Plate magazines slide by hand onto a machine's base. This part ends the movement and must refuse a magazine that is put in back to front. Datum: the middle of the magazine's rear edge when seated, on the base's top face.

- The magazine's bottom plate is 195 mm wide and 8 mm thick and slides on the base.
- Guides on the base leave it 0.5 mm of play at each side.
- Its rear edge has a notch in the middle, 30 mm wide and 11 mm deep.
- Its front edge has no notch in the middle, only one 24 mm wide, 60 mm to one side.
- The base is 12 mm thick and runs 38.5 mm beyond the rear edge.
- A lift bracket passes overhead, 29 mm above the base.
- An operator may push with 200 N.
- Oily surroundings. Twenty a year.

A bar across the rear edge stops the magazine, and a nose in its middle does the sorting. Both are one piece, milled from 6061 and anodised.

The nose is 20 mm wide and stands out 10 mm. In the 30 x 11 mm notch it has 5 mm at each side and 1 mm at the end, so the magazine seats on the bar and not on the nose. Put in back to front, the magazine offers its plain edge and stands 10 mm out, which is easy to see.

The bar is 130 mm long, so a magazine pushed off-centre still meets it squarely. It is 16 mm deep and 8 mm thick, as thick as the plate it stops and well below the lift bracket. Fillets of 4.5 mm join nose and bar. They end 0.5 mm short of the notch's corners, which is all the play that the guides allow.

Two M5 screws, 108 mm apart, hold it. Their heads are sunk 5.5 mm, so nothing stands up. Their clamping carries the 200 N by friction.

CAD program (CadQuery, mm):

```python
"""Magazine stop. The origin is the middle of the bar's underside, 8 mm behind the brief's datum; y points to the rear, so the nose points to -y."""

import cadquery as cq


def pair(u):
    return (-u, u)


CLEARANCE = {3: 3.4, 4: 4.5, 5: 5.5, 6: 6.6, 8: 9}
COUNTERBORE = {3: 6.5, 4: 7.5, 5: 9.5, 6: 11, 8: 18}
SUNK = {3: 3.5, 4: 4.5, 5: 5.5, 6: 6.5, 8: 4.6}
STOP_L, STOP_W, STOP_SCREWS = 130, 16, pair(54)
STOP_KEY = (20, 20, 4)
BOTTOM_T = 8


def make_magazine_stop():
    key_l, key_w, key_r = STOP_KEY
    key = (
        cq.Workplane("XY")
        .center(0, -STOP_W / 2)
        .rect(key_l, key_w)
        .extrude(BOTTOM_T)
        .edges("|Z")
        .fillet(key_r)
    )
    stop = (
        cq.Workplane("XY")
        .rect(STOP_L, STOP_W)
        .extrude(BOTTOM_T)
        .edges("|Z")
        .fillet(2)
        .union(key)
    )
    stop = (
        stop.edges("|Z")
        .edges(
            cq.selectors.BoxSelector(
                (-key_l / 2 - 1, -STOP_W / 2 - 1, 0),
                (key_l / 2 + 1, -STOP_W / 2 + 1, BOTTOM_T),
            )
        )
        .fillet(4.5)
    )
    return (
        stop.faces(">Z")
        .workplane(origin=(0, 0, BOTTOM_T))
        .pushPoints([(x, 0) for x in STOP_SCREWS])
        .cboreHole(CLEARANCE[5], COUNTERBORE[5], SUNK[5])
    )


result = make_magazine_stop()
```
